Lower leg of a six-legged rover, between knee and foot. Lengths run down from its upper end.

- Knee piece: a socket of 22.1 mm bore that takes the top 26 mm, with a 3 mm pin right across at 10 mm.
- Actuator clamp: 22 mm bore, 24 mm long, centred at 158 mm. A 3 mm locating pin enters from the inboard side, square to the upper pin.
- Foot: M20 x 1 male thread reaching 10 mm up from its shoulder. The sole's underside is 17 mm below that shoulder and must come at 294 mm.
- At the sole: 160 N along the leg, or 110 N sideways.
- Used in dry sand; six needed a year.

A 22 mm tube is what both neighbours grip, so the wall is my choice. The worst section is at the mouth of the knee socket, 268 mm above the sole: 110 N × 0.268 m = 29.5 N m. With a 19 mm bore the section modulus is 464 mm³, and the stress is 64 MPa, comfortable for 6061-T6.

The 19 mm bore is also the core size of M20 x 1, so the foot's thread is cut straight into drawn tube, 11 mm deep. It leaves 1 mm of wall, but the moment there is only about 3 N m.

The tube is faced to 276.9 mm, which puts the sole where it belongs. The upper pin hole goes through both walls. The clamp's goes through the inboard wall only, because its pin just sets height and turn. Both are reamed in one jig, so that knee and clamp stay square. A shin weighs about 72 g.

The model, in OpenSCAD:

```openscad
// Shin.

$fn = 96;

LEAD = 0.4;  // lead-in chamfer of bores, spigots and shaft ends
HIP_PIVOT = [34, 342];
KNEE = [211, 23];
THIGH_PIN_D = 3;
THIGH_PIN_IN = 10;
THIGH_SLOPE = 21;
SHIN_D = 22;
SHIN_BORE = 19;
KNEE_COLLAR_TOP = 10;
KNEE_COLLAR_CAP = 4;
COLLAR_DROP = 152;
FOOT_H = 12;
FOOT_THREAD = 20;
FOOT_SPIGOT = 10;
SOLE_T = 6;
SOLE_SUNK = 1;
KNEE_HEIGHT = HIP_PIVOT[1] - KNEE[0] * sin(THIGH_SLOPE) + KNEE[1] * cos(THIGH_SLOPE);
SHIN_TOP = KNEE_COLLAR_TOP - KNEE_COLLAR_CAP;
SHIN_L = round(10 * (KNEE_HEIGHT + SHIN_TOP - FOOT_H - SOLE_T + SOLE_SUNK)) / 10;

thread = FOOT_SPIGOT + 1;
eps = 0.01;

module tube() {
    rotate_extrude()
        polygon([
            [SHIN_BORE / 2, 0],
            [SHIN_D / 2 - LEAD, 0],
            [SHIN_D / 2, -LEAD],
            [SHIN_D / 2, -SHIN_L],
            [FOOT_THREAD / 2, -SHIN_L],
            [FOOT_THREAD / 2, thread - SHIN_L],
            [SHIN_BORE / 2, thread - SHIN_L]
        ]);
}

difference() {
    tube();
    translate([0, 0, -THIGH_PIN_IN])
        rotate([90, 0, 0])
            cylinder(d = THIGH_PIN_D, h = 2 * SHIN_D, center = true);
    // for the lower collar's pin
    translate([-SHIN_D / 2 - eps, 0, -SHIN_TOP - COLLAR_DROP])
        rotate([0, 90, 0])
            cylinder(d = THIGH_PIN_D, h = SHIN_D / 2 + eps);
}
```
